When a delivery robot runs into a wall, its battery wants to carry on. This part stands at the battery's front end and stops it. It also backs a foam pad that takes up the battery's play.

- Base plate below, with two M4 threads 40 mm apart, 16.5 mm in front of the battery's end.
- Pad: 56 mm wide, 16 mm high and 5 mm thick, glued on and squeezed to 3.5 mm against the battery. Its middle is 15 mm above the plate.
- Collision load: 400 N forward, through the pad.
- Free room: 30 mm in front of the battery, and 40 mm in height.
- 1,000 a year are needed.

The squeezed pad puts the bearing face 3.5 mm from the battery. An angle with its foot pointing away from the battery leaves that face clear and its screws open from above.

The face is 60 mm wide and 25 mm high, enough to back the whole pad. The foot is 20 mm long, with its two 4.5 mm holes 13 mm behind the face.

The foot decides the thickness. The collision tips the angle with 400 × 14 = 5,600 N mm, and at the screw holes 51 mm of width is left. In 2 mm sheet that gives 165 MPa, which S235 bears; in 1.5 mm it would be 293 MPa, past the yield point of 235 MPa, and the foot would stay slightly bent. A laser cuts the blank, and one bend with a 2 mm inside radius finishes the shape.

The model, in CadQuery:

```python
"""Stop angle. It stands at the battery's front end.

x = 0 is the bearing face, 3.5 mm in front of the battery, and x points away from the battery. z = 0 is the top of the base plate.
"""

import cadquery as cq

CLEAR = {3: 3.4, 4: 4.5, 5: 5.5, 6: 6.6, 8: 9}
LIGHT_T = 2
STRAP_FOOT = 20
STOP_W = 60
STOP_H = 25
SIDES = (-1, 1)
STOP_SCREWS = [(STRAP_FOOT * 0.65, s * STOP_W / 3) for s in SIDES]

# Sheet of thickness LIGHT_T, with a bend of inside radius LIGHT_T
stop = (
    cq.Workplane("XZ")
    .moveTo(STRAP_FOOT, 0)
    .lineTo(2 * LIGHT_T, 0)
    .tangentArcPoint((0, 2 * LIGHT_T), relative=False)
    .lineTo(0, STOP_H)
    .lineTo(LIGHT_T, STOP_H)
    .lineTo(LIGHT_T, 2 * LIGHT_T)
    .tangentArcPoint((2 * LIGHT_T, LIGHT_T), relative=False)
    .lineTo(STRAP_FOOT, LIGHT_T)
    .close()
    .extrude(STOP_W / 2, both=True)
)

screw_holes = cq.Workplane("XY").pushPoints(STOP_SCREWS).circle(CLEAR[4] / 2).extrude(LIGHT_T)

result = stop.cut(screw_holes)
```
